We need a bearing stand that hangs a drive wheel's swing arm under the steel bottom plate of a serving robot. Datum: the plate's underside, straight above the pivot pin.

- The pin is 12 mm thick, level and across the robot, 22 mm below the plate.
- The arm with its flanged bushes is 32 mm wide. Near the pin its top comes within 9 mm of the plate.
- The wheel's axle is 255 mm ahead of the pin. The arm swings a little over 2 degrees each way.
- Free length under the plate: 100 mm ahead of the pin, 35 behind.
- The plate is 15 mm thick and may be drilled and tapped anywhere in that length.

Worst load: the tyre is knocked sideways with 330 N. The wheel must stay in line afterwards. Floors are wet at times. 600 a year.

The sideways knock decides this piece: 330 N at 255 mm try to twist the stand on the plate. A long base resists that best, so it uses most of the free length, 90 mm ahead of the pin and 30 behind.

It is a channel of 4 mm mild steel, laser-cut, bent and zinc plated. The cheeks stand 32.6 mm apart, 0.6 more than arm and bushes. They reach 13 mm past the pin's centre, which leaves 7 mm of steel under the hole.

Three M6 screws hold it, 80 and 20 mm ahead of the pin and 20 behind. They have button heads, 3.3 mm high: the arm leaves only 5 mm under the web, and a cap screw's 6 mm head would hit it. The front one would take about 900 N in the knock. Friction under a screw tightened to 7 kN holds about 1,050 N, at a usual coefficient of 0.15. The holes are only 6.4 mm, so even a slip turns the wheel by a fraction of a degree.

Bending moves holes, so the pin's holes are drilled and reamed in line afterwards.

CAD program (CadQuery, mm):

```python
"""Pivot stand. It hangs under the bottom plate, on which its origin lies, over the pin. It is drawn upside down: its +z points down, its +y to the front."""

import cadquery as cq

PLATE_Z = 70
PIVOT_Z = 48
PIVOT_D = 12
STAND_T, STAND_GAP, STAND_Y = 4, 32.6, (-90, 30)  # its ends, from the pivot; minus is ahead
STAND_SCREWS, STAND_CLEAR = (-80, -20, 20), 6.4  # from the pivot, minus ahead, in ISO 273 fine holes: they keep the wheel in line against a blow from the side

STAND_PIN = PLATE_Z - PIVOT_Z
STAND_H = STAND_PIN + 13
STAND_L = STAND_Y[1] - STAND_Y[0]

inside = (
    cq.Workplane("XY", origin=(0, -STAND_Y[1], STAND_T))
    .box(STAND_GAP, STAND_L, STAND_H, centered=(True, False, False))
    .edges("|Y and <Z")
    .fillet(STAND_T)
)
pin_hole = (
    cq.Workplane("YZ", origin=(0, 0, STAND_PIN))
    .circle(PIVOT_D / 2)
    .extrude(30, both=True)
)
screw_holes = (
    cq.Workplane("XY")
    .pushPoints([(0, -y) for y in STAND_SCREWS])
    .circle(STAND_CLEAR / 2)
    .extrude(STAND_T)
)

stand = (
    cq.Workplane("XY", origin=(0, -STAND_Y[1], 0))
    .box(STAND_GAP + 2 * STAND_T, STAND_L, STAND_H, centered=(True, False, False))
    .edges("|Y and <Z")
    .fillet(2 * STAND_T)
    .edges("|X and >Z")
    .fillet(8)
    .cut(inside)
    .cut(pin_hole)  # reamed in line after bending
    .cut(screw_holes)
)

result = stand
```
